Needed 3,000 times a year, this spring helps to push open the handles of a surgical hand instrument that is steam sterilised at 134 °C. Take as datum the axis of an M2.5 screw, with a head 5 mm across, where it meets the spring's seat: the seat is the floor of a groove 7.2 mm wide, flat for 12 mm forward and then curving up toward the spring on a 90 mm radius. At rest the spring crosses a mating spring at right angles, 76 mm forward and 37.5 mm above the seat, and must hook round that spring's tab, 2 mm wide and 1 mm thick, without slipping off sideways. It presses there with about 4 N at rest; closing the handles bends it back 12 mm, where it may press with at most 14 N.

The distance from screw to crossing is √(76² + 37.5²) = 85 mm. A strip 7 × 1 mm gains 3EI × 12/85³ = 7 N over the stroke, so it presses with 11 N when shut. The root then sees 11 × 85/1.17 = 800 MPa, which calls for spring-tempered steel; 420 stainless yields at about 1,250 MPa in that state and stands the steam.

The blank is laser cut soft, formed over mandrels, then hardened and tempered. From a flat root it rises in a bow of 66 mm radius into a straight arm, and narrows toward a 5.5 mm tip.

That is its free shape, and the model shows no other. Formed as it sits at rest in the instrument, with a bow of 78 mm radius, the spring would press with nothing at rest instead of 4 N, and with only 7 N when shut. So the free shape stands 4/(7/12) = 7 mm further out at the crossing: the bow keeps its length of 57 mm but is formed to a radius of 66 mm.

The tip is slotted 2.8 mm wide, leaving 0.4 mm on each side of the tab, with 0.4 mm corner radii. Past the crossing it turns over on a 2 mm radius, so the fork stays hooked. The root runs 16 mm behind the screw, and the groove's walls stop it swivelling. The hole is 2.7 mm.

The model, in OpenSCAD:

```openscad
// Fork leaf, drawn free; at rest in the instrument its bow is opened to LEAF_R.

$fn = 96;
BOW_STEPS = 64;
TIP_STEPS = 24;
EPS = 0.01;

SWING = 20;
SCREW_AT = [141, -17.2];
SEAT_ANGLE = 7;
LEAF_T = 1;
LEAF_W = 7;
TIP_W = 5.5;
LEAF_TAIL = 16;  // straight behind and before the screw
LEAF_FLAT = 5;
LEAF_R = 78;  // at rest: the bow, and the arm's slope to the centre line
LEAF_SLOPE = 45;
LEAF_BEND = LEAF_SLOPE + SEAT_ANGLE - SWING / 2;
FREE_R = 66;  // the bow as formed, for 4 N at rest
FREE_BEND = LEAF_BEND * LEAF_R / FREE_R;  // over the same length
TIP_R = 2;
TIP_L = 2;
TAIL_CORNER = 3;
TIP_CORNER = 0.5;
NOTCH_R = 0.4;
FORK_W = 2.8;
LEAF_HOLE = 2.7;
FORK = [[0], FORK_W];

function turn(v, t) = [v.x * cos(t) - v.y * sin(t), v.x * sin(t) + v.y * cos(t)];
function bow_end(r, t) = [-LEAF_FLAT - r * sin(t), LEAF_T / 2 + r * (1 - cos(t))];

// A free leaf's middle line: root, bow, arm to just past the crossing, tip bend, tip.
a = FREE_BEND;
b = FREE_BEND + 90 - LEAF_SLOPE;
arm_dir = [-cos(a), sin(a)];
tip_dir = [-cos(b), sin(b)];

// the bow's end, free and at rest; the arm's length follows from the crossing at rest
bow = bow_end(FREE_R, a);
rest = bow_end(LEAF_R, LEAF_BEND);
reach = -turn(SCREW_AT + turn(rest, SEAT_ANGLE), -SWING / 2).y / sin(LEAF_SLOPE);
arm = bow + arm_dir * (reach + LEAF_T / 2);
bend = arm + [sin(a) - sin(b), cos(a) - cos(b)] * TIP_R;
tip = bend + tip_dir * TIP_L;

function arc(centre, r, from, to, steps) =
    [for (i = [0 : steps])
        let (t = from + (to - from) * i / steps)
        centre - r * [sin(t), cos(t)]];

// The middle line, moved by d towards the inside of the bow.
function leaf_line(d) = concat(
    [[LEAF_TAIL + EPS, LEAF_T / 2 + d]],
    arc([-LEAF_FLAT, LEAF_T / 2 + FREE_R], FREE_R - d, 0, a, BOW_STEPS),
    arc(arm + TIP_R * [sin(a), cos(a)], TIP_R - d, a, b, TIP_STEPS),
    [tip + d * [sin(b), cos(b)]]
);

module strip() {
    outer = leaf_line(-LEAF_T / 2);
    inner = leaf_line(LEAF_T / 2);
    linear_extrude(LEAF_W + 1, center = true)
        polygon(concat(outer, [for (i = [len(inner) - 1 : -1 : 0]) inner[i]]));
}

module outline() {
    translate([0, -EPS, 0])
        rotate([-90, 0, 0])
            linear_extrude(LEAF_R)
                hull() {
                    for (side = [-1, 1])
                        translate([LEAF_TAIL - TAIL_CORNER, side * (LEAF_W / 2 - TAIL_CORNER)])
                            circle(TAIL_CORNER);
                    polygon([
                        [-LEAF_FLAT, LEAF_W / 2],
                        [tip.x - LEAF_T, TIP_W / 2],
                        [tip.x - LEAF_T, -TIP_W / 2],
                        [-LEAF_FLAT, -LEAF_W / 2]
                    ]);
                }
}

module notch(notches, width) {
    translate(arm - arm_dir * LEAF_T)
        rotate(180 - a)
            rotate([-90, 0, 0])
                linear_extrude(10, center = true)
                    for (z = notches)
                        translate([5, z])
                            offset(r = NOTCH_R)
                                offset(delta = -NOTCH_R)
                                    square([10, width], center = true);
}

// Rounds one corner of the tip's end; side points out of the leaf.
module corner_cut(z, side, tilt = 0) {
    translate([0, 0, z])
        rotate([tilt, 0, 0])
            mirror([0, 0, side < 0 ? 1 : 0])
                rotate([90, 0, 0])
                    linear_extrude(2 * LEAF_T, center = true)
                        translate([-TIP_CORNER, -TIP_CORNER])
                            difference() {
                                square(TIP_CORNER + EPS);
                                circle(TIP_CORNER);
                            }
}

module tip_corners(notches, width) {
    taper = (LEAF_W - TIP_W) / 2 / (LEAF_T - LEAF_FLAT - tip.x);
    edge = TIP_W / 2 + LEAF_T * taper;
    tilt = -atan(taper * sin(b));  // the tapered sides lean across the tip
    translate(tip)
        rotate(180 - b)
            for (side = [-1, 1]) {
                corner_cut(side * edge, side, side * tilt);
                for (z = notches)
                    corner_cut(-z + side * width / 2, -side);
            }
}

// A tapered leaf. The notches in its tip start where the other leaf crosses it.
module leaf(notches, width) {
    difference() {
        intersection() {
            strip();
            outline();
        }
        notch(notches, width);
        tip_corners(notches, width);
        // screw hole
        translate([0, -EPS, 0])
            rotate([-90, 0, 0])
                cylinder(h = LEAF_T + 2 * EPS, d = LEAF_HOLE);
    }
}

leaf(FORK[0], FORK[1]);
```
